In each motor pod of a drone a speed controller lies above the motor. It loses about 8 W in hover, and the only cool metal is the motor's base, below the pod's plastic floor. One part is to carry the controller, take its heat down, and anchor the motor.

Datum: the motor's axis at the seat on the floor; x outward along the arm, z up.

- Four M3 motor screws come up through metal sleeves at (±12.8, ±7.4) and reach about 6 mm above the seat.
- Between them the floor has an 18 mm hole over the motor's bearings, which is to be roofed. The shaft's screw turns in it, up to 1.1 mm below the seat.
- The controller is 22 mm wide, with its underside at z = 20.1. It stands on round spacers, 5 mm across and 4 mm long. Its M2.5 holes are at x = 24 and -10.5, y = ±7.5.
- Its hot area is 10 x 22 mm, centred at x = -2.5. A soft pad of 6 W/mK, 1.2 mm thick when squeezed, goes there.
- Three phase leads drop at x = 4.5, y = -6.6, 0 and 6.6, then run forward to x = 20.5 and down.
- Room: x = -17 to 29, 23.6 mm wide. Above z = 8 it begins only at x = -15, where the arm's tube ends. It is drawn out along x.
- 400 a year.

Everything this part needs can be drawn as one section: a foot for the motor, a web for the heat, a flange for the board. So it is an extruded 6063-T6 profile, sawn into 22 mm lengths, then drilled and tapped in a jig.

The web stands straight under the hot area. At 2.4 mm thick and 12.9 mm high it costs 0.0129 / (200 x 0.0024 x 0.022) = 1.2 K/W. The pad, on a raised land 9.8 mm wide, adds 0.9 K/W. At 8 W that is some 17 K in all, before the foot and sleeves.

Foot and flange are 1.6 mm thick, but grow to 5 and 3.6 mm at their ends, where the M3 and M2.5 threads are. The foot is thus the nut for the motor's screws.

With a single web, the space ahead of it stays open for the phase leads. They pass the flange through three 4 mm holes, which leave room for insulating bushes.

The model, in CadQuery:

```python
"""Heat bridge. Carries the speed controller. Its foot is the nut of the motor's screws, and roofs the bearings; its web leads the heat to the motor's base, in the propeller's wind.

The origin is on the motor's axis, 20.9 above the seat: the brief's z is this z + 20.9."""

import cadquery as cq

SIDES = (1, -1)  # the two sides of the arm
POD_BOTTOM = -26
MOTOR_SLEEVE = (6, 5)
LAND_SQUEEZE = 0.1
LAND_Z = POD_BOTTOM + MOTOR_SLEEVE[1] + LAND_SQUEEZE
BRIDGE_FOOT, BRIDGE_X, BRIDGE_TOP, BRIDGE_WEB, BRIDGE_T = 32.2, -2.5, 9.8, 2.4, 1.6
BRIDGE_BOSS, FOOT_BOSS_H, FLANGE_BOSS_H, PIGTAIL_HOLE = 6.6, 5, 3.6, 4
THERMAL_GAP = 1.2
ESC_SPACER = (5, 4)
ESC_W = 22
BOARD_T = 1.6
ESC_SCREWS = [(x, side * 7.5) for x in (24, -10.5) for side in SIDES]
MOTOR_SCREWS = [(x, side * 7.4) for x in (-12.8, 12.8) for side in SIDES]  # from below
PHASE_PADS = [(4.5, k * 6.6) for k in (-1, 0, 1)]


def about(middle, size):
    return middle - size / 2, middle + size / 2


BRIDGE_Z, FLANGE_Z = -BOARD_T / 2 - THERMAL_GAP, -BOARD_T / 2 - ESC_SPACER[1]


def heat_bridge_section():
    """Corners (x, z): a foot, a web, and a flange with a raised land. Foot and flange have thick ends for their threads."""
    foot, web, land = about(0, BRIDGE_FOOT), about(BRIDGE_X, BRIDGE_WEB), about(BRIDGE_X, BRIDGE_TOP)
    flange = [about(ESC_SCREWS[n][0], BRIDGE_BOSS)[k] for k, n in enumerate((-1, 0))]

    def flank(k, inward):
        return [(foot[k], LAND_Z), (foot[k], LAND_Z + FOOT_BOSS_H), (foot[k] + inward, LAND_Z + FOOT_BOSS_H), (foot[k] + inward, LAND_Z + BRIDGE_T), (web[k], LAND_Z + BRIDGE_T),
                (web[k], FLANGE_Z - BRIDGE_T), (flange[k] + inward, FLANGE_Z - BRIDGE_T), (flange[k] + inward, FLANGE_Z - FLANGE_BOSS_H), (flange[k], FLANGE_Z - FLANGE_BOSS_H),
                (flange[k], FLANGE_Z), (land[k], FLANGE_Z), (land[k], BRIDGE_Z)]
    return flank(1, -BRIDGE_BOSS) + flank(0, BRIDGE_BOSS)[::-1]


result = (
    cq.Workplane("XZ")
    .polyline(heat_bridge_section()).close()
    .extrude(ESC_W / 2, both=True)
    .copyWorkplane(cq.Workplane("XY", origin=(0, 0, LAND_Z + FOOT_BOSS_H)))
    .pushPoints(MOTOR_SCREWS).hole(3, FOOT_BOSS_H)
    .copyWorkplane(cq.Workplane("XY", origin=(0, 0, FLANGE_Z)))
    .pushPoints(ESC_SCREWS).hole(2.5, FLANGE_BOSS_H)
    .pushPoints(PHASE_PADS).hole(PIGTAIL_HOLE, FLANGE_BOSS_H)
)
```
